Job: turn a gear sector's quarter turn into the straight stroke of a slide. The datum is the sector's axis.

The sector has module 2, 20° teeth on a 22 mm pitch radius and is 4 mm thick. Its tooth gaps measure 3.29 mm at the pitch circle. At OFF one gap points straight at the rack, and the slide's centre then stands 17.3 mm to one side. From there the slide moves 5.0 mm further out and 36.5 mm back the other way.

The rack lies on the slide's flange, which is 54 mm long, has its outer edge 35 mm from the axis and is flat for 6 mm inward. There is 4 mm of height for it. With all play taken up, the teeth still overlap by 3.4 mm.

If the mechanism jams, the teeth carry 511 N along the travel. Dry indoor air; 3,000 pieces a year.

With a jammed mechanism, one tooth may have to take 511 N at its tip. The tooth is 4.5 mm high and 4.8 thick at the root, so the stress is 6 x 511 x 4.5 / (3.4 x 4.8²) = about 175 MPa. S355 gives a factor of two, where S235 would leave little for the sharp root corners.

The rack is laser-cut from 4 mm plate and zinc plated with the slide after welding. Module 2 teeth are coarse enough for a laser. They are 2.99 mm thick at the pitch line, which leaves 0.3 mm of play in the sector's gaps for cutting errors.

Eight teeth cover the whole travel. They are set so that one stands 17.3 mm from the rack's middle, in line with the sector's gap at OFF.

The back and both ends are straight and lie flush with the flange, so one corner of a welding jig locates both pieces. Behind the roots 10.5 mm of solid plate remains.

CAD program (CadQuery, mm):

```python
"""Rack. Its back and ends lie flush with the slide's, in the corner of the welding jig.

Drawn at mid-stroke: x = 0 is the rack's middle and y = 0 the sector's axis. At OFF the rack stands
STROKE / 2 further toward +x. Its top face lies PLAY below z = 0.
"""

from math import pi, radians, tan
import cadquery as cq

QUARTER = 90
SLIDE_HALF = 35
PLAY = 0.3
MODULE, TEETH, GEAR_T, BACKLASH = 2, 22, 4, 0.3
PITCH_R = MODULE * TEETH / 2
STROKE = PITCH_R * radians(QUARTER)
SLIDE_L = 54

pitch, root = pi * MODULE, PITCH_R + 1.25 * MODULE
foot = (pitch - BACKLASH) / 2 + 2.5 * MODULE * tan(radians(20))
tip = foot - 2 * 2.25 * MODULE * tan(radians(20))
tip_y = -root + 2.25 * MODULE

profile = [(-SLIDE_L / 2, -SLIDE_HALF), (-SLIDE_L / 2, -root)]
for k in range(-1, 7):
    x = k * pitch - STROKE / 2
    profile += [
        (x - foot / 2, -root),
        (x - tip / 2, tip_y),
        (x + tip / 2, tip_y),
        (x + foot / 2, -root),
    ]
profile += [(SLIDE_L / 2, -root), (SLIDE_L / 2, -SLIDE_HALF)]

result = (
    cq.Workplane("XY")
    .workplane(offset=-PLAY)
    .polyline(profile)
    .close()
    .extrude(-GEAR_T)
)
```
